Please design the member that ties the two long beams of a crusher's skid together; one goes at each end. The long beams are H-sections 300 high and 300 wide, with webs of 10 mm and flanges of 15 mm. Their webs stand 1700 mm apart, centre to centre, and their tops and undersides are level. The tie must end level with them above and below, because the skid lies flat on girders.

The machine's feet put 200 kN on each long beam, 7.5 mm inboard of its web, and the skid must stay square when it is moved between quarries. It works outdoors. We need 48 a year.

The load is small. 200 kN at 7.5 mm twists each long beam by 1.5 kN m, so each tie sees 0.75 kN m, which is under 1 MPa in a 300 mm beam. What matters is a square, stiff corner. I therefore use the same 300 x 300 H-section in S355, so that flange meets flange at one level.

The beam is sawn to 1690 mm, the clear distance between the two webs. Both ends are then coped: the flanges stop at 1400 mm, where they butt against the edges of the long beams' flanges, and the web runs on 145 mm at each end to meet the other web. The copes are 16 mm deep for flanges of 15, which leaves 1 mm above and below the web's tongue to slide it in. Rolled beams have roots of about 13 mm radius, and square corners would catch on them 8 mm short of the web at each end. All four corners of the web are therefore snipped 15 x 15 mm. Sawing and coping need no special tooling. Paint follows once the skid is welded.

The model, in CadQuery:

```python
"""Cross beam."""

import cadquery as cq

SKID_Y = 850  # middle of the long beams
BEAM, BEAM_WEB, BEAM_FLANGE = 300, 10, 15  # H-beam 300 x 300, drawn with square roots
SNIP = 15  # off the web's corners, to clear the long beams' rolled roots of radius 13
SIDES = (-1, 1)


def beam_section():
    half, web, under = BEAM / 2, BEAM_WEB / 2, BEAM - BEAM_FLANGE
    side = [(half, 0), (half, BEAM_FLANGE), (web, BEAM_FLANGE), (web, under), (half, under), (half, BEAM)]
    return side + [(-y, z) for y, z in reversed(side)]


beam = (
    cq.Workplane("YZ")
    .workplane(offset=BEAM_WEB / 2 - SKID_Y)
    .polyline(beam_section())
    .close()
    .extrude(2 * SKID_Y - BEAM_WEB)
)
copes = (  # coped round the long beams' flanges
    cq.Workplane("XY")
    .pushPoints([(s * SKID_Y, 0, z) for s in SIDES for z in (0, BEAM)])
    .box(BEAM, BEAM, 2 * BEAM_FLANGE + 2)
)

result = beam.cut(copes).faces("<X or >X").edges("|Y").chamfer(SNIP)
```
